Four bars, front and rear, above and below the cards, tie together two cage side plates that stand 200 mm apart, which makes 600 bars a year. Measured from the face toward the cards, mid-length and the line of the guide pegs, each bar takes nine card guides at 20.32 mm pitch, with hexagon pegs 4.4 mm over corners and 4 mm long; the side plates bring M4 screws 8 mm below the face and 5 mm either side of the line, and the rear bars also carry a backplane 10 mm behind the line, on M3 screws 8 mm below the face at 30.48 and 71.12 mm each way from mid-length. Card levers push on the front bars 10 mm ahead of the line, lips that the cage slides on pass 16.2 mm below the face of the lower bars, and 100 N at mid-length is allowed for plugging and pulling cards in dry room air.

One bar serves all four places, so there is a single part to saw and drill; the backplane threads simply stay empty at the front. It is 6063-T6 bar of 20 x 16 mm, sawn to 200 mm. The 20 mm depth reaches from the levers to the backplane, and the 16 mm height puts the screws on the middle of the section.

As a beam on its ends it bends 100 x 200³ / (48 x 69,000 x 16 x 20³ / 12) = 0.02 mm, holes ignored, so the connectors stay in line.

The guide holes are plain 4 mm drillings. The pegs' corners crush in them, and at 5 mm deep they leave 1 mm under the peg, so the guide seats on the face. Each end has two M4 threads, which keep the bar from turning. Their 13 mm drillings stop 3.7 mm before the outermost guide hole. The M3 threads lie half a pitch from the guide holes, where the metal is whole.

CAD program (CadQuery, mm):

```python
"""Crossbar. The origin is the middle of the bar: the face toward the cards is at z = 8, and the backplane's side is +Y."""

import cadquery as cq

BAR_L = 200
BAR_D = 20
BAR_H = 16
SLOTS, PITCH = 9, 20.32
BAR_SCREWS, BAR_TAP, BAR_DRILL = 10, 10, 13
PEG_HOLE = 4
PEG_L = 4
SLOT_X = [(k - SLOTS // 2) * PITCH for k in range(SLOTS)]
BACKPLANE_SCREW_X = [k * PITCH for k in (-3.5, -1.5, 1.5, 3.5)]

ends = [(y * BAR_SCREWS / 2, 0) for y in (-1, 1)]
rear = [(x, 0) for x in BACKPLANE_SCREW_X]

part = (
    cq.Workplane("XY")
    .box(BAR_L, BAR_D, BAR_H)
    .faces(">Z")
    .workplane(origin=(0, 0, 0))
    .pushPoints([(x, 0) for x in SLOT_X])
    .hole(PEG_HOLE, PEG_L + 1)
)
for face, places, thread, core in (("<X", ends, 4, 3.3), (">X", ends, 4, 3.3), (">Y", rear, 3, 2.5)):
    for diameter, depth in ((thread, BAR_TAP), (core, BAR_DRILL)):
        part = (
            part.faces(face)
            .workplane(origin=(0, 0, 0))
            .pushPoints(places)
            .hole(diameter, depth)
        )

result = part
```
